Half-way along a robot's hollow arm, the cable bundle has to be held, and the arm earthed. Fitters do this through an opening in the arm's underside, with the bundle hanging out. The piece wanted here closes that opening and carries the clip.

Datum: centre of the opening, on the arm's underside.
- The opening is 100 × 44 mm through an 8 mm skin. Round it lies a recess of 124 × 68 mm, 3 mm deep. All corners have 8 mm radius.
- Nothing may stand out below the underside.
- The bundle runs lengthwise. Its nylon clip has an M4 hole 14 mm beside the bundle's axis.
- Two earth wires end in M4 ring terminals, one from each direction.
- The bundle twists by up to 140 degrees and tugs at the clip all day.
- Dust and damp wiping outside. 400 a year.

The clip and both earth terminals need firm M4 threads, but their holes may not come out below. A 3 mm sheet cannot give that. So the lid is milled from 6061 plate, with a 3 mm rim for the recess and a pad that rises to 12 mm. The threads are 7 mm deep, and 3.6 mm of metal stays closed under the drilled holes.

Rim and pad are each 0.6 mm smaller than their openings, so the painted lid drops in. Four countersunk M3 screws sit in the middle of the 12 mm ledge, on 112 × 56 mm, with their heads flush.

The clip's thread lies 14 mm to one side, which puts the bundle on the lid's centre line. The earth terminals lie 38 mm before and behind it, on opposite sides, so that each wire leaves the bundle on its own side of the clip. Only the outer face is painted; the terminals need bare metal. So does the rim's seat, through which the arm gets its earth: the recess's floor must be masked when the arm is painted.

The bundle runs close above the pad and can sag onto its ends, where it rubs as it twists. Sharp edges would chafe it there, so the pad's upper edges are rounded to 1 mm all round.

CAD program (build123d, mm):

```python
"""Harness lid."""

import math
from build123d import *

PITCH = {3: 0.5, 4: 0.7, 5: 0.8, 6: 1, 8: 1.25, 10: 1.5}  # ISO 261 coarse threads
CLEAR = {3: 3.4, 4: 4.5, 5: 5.5, 6: 6.6, 10: 11}  # ISO 273 clearance holes
COUNTERSINK = {m: 2.24 * m for m in (3, 5)}  # for ISO 10642 heads
RUN_OUT = 2  # pitches that a blind hole is drilled past its thread


def corners(dx, dy, x=0, y=0):
    return [(x + i * dx / 2, y + j * dy / 2) for i, j in ((1, 1), (-1, 1), (-1, -1), (1, -1))]


LID_L = 124
LID_W = 68
LID_T = 3
LID_CORNER = 8
LID_PLAY = 0.6
LID_PAD_L, LID_PAD_W, LID_H, LID_THREAD = 100, 44, 12, 7
LID_PAD_ROUND = 1  # on the pad's upper edges, which the bundle can rub on
LID_SCREWS, LID_EARTHS = corners(112, 56), [(-38, -12), (38, 12)]
CLIP_D = 12
CLIP_REACH = 8
CLIP_SCREW = CLIP_D / 2 + CLIP_REACH
CUT = Mode.SUBTRACT
STANDING = (Align.CENTER, Align.CENTER, Align.MIN)
CENTRE = [(0, 0)]


def disc(d, z0, z1, mode=Mode.ADD, at=CENTRE):
    """A round step or bore between two heights, at each of the spots."""
    with Locations(*[(x, y, min(z0, z1)) for x, y in at]):
        Cylinder(d / 2, abs(z1 - z0), align=STANDING, mode=mode)


def tap_holes(spots, m, z, deep):
    """Blind threads from the face at z; deep is negative downward."""
    disc(m, z, z + deep, CUT, spots)
    disc(m - PITCH[m], z, z + deep + math.copysign(RUN_OUT * PITCH[m], deep), CUT, spots)


def countersunk_holes(spots, m, thick):
    """Clearance holes, countersunk in the underside."""
    with Locations(*[Location((x, y, 0), (180, 0, 0)) for x, y in spots]):
        CounterSinkHole(CLEAR[m] / 2, COUNTERSINK[m] / 2, thick, 90)


def rounded(length, width, corner, z=0, x=0, y=0):
    with BuildSketch(Plane.XY.offset(z)) as outline:
        with Locations((x, y)):
            RectangleRounded(length, width, corner)
    return outline.sketch


LID_THREADS = [(0, CLIP_SCREW), *LID_EARTHS]


def lid_outline(length, width):
    return rounded(length - LID_PLAY, width - LID_PLAY, LID_CORNER)


with BuildPart() as lid:
    extrude(lid_outline(LID_L, LID_W), LID_T)
    extrude(lid_outline(LID_PAD_L, LID_PAD_W), LID_H)
    fillet(lid.edges().group_by(Axis.Z)[-1], LID_PAD_ROUND)
    tap_holes(LID_THREADS, 4, LID_H, -LID_THREAD)
    countersunk_holes(LID_SCREWS, 3, LID_T)

result = lid.part
```
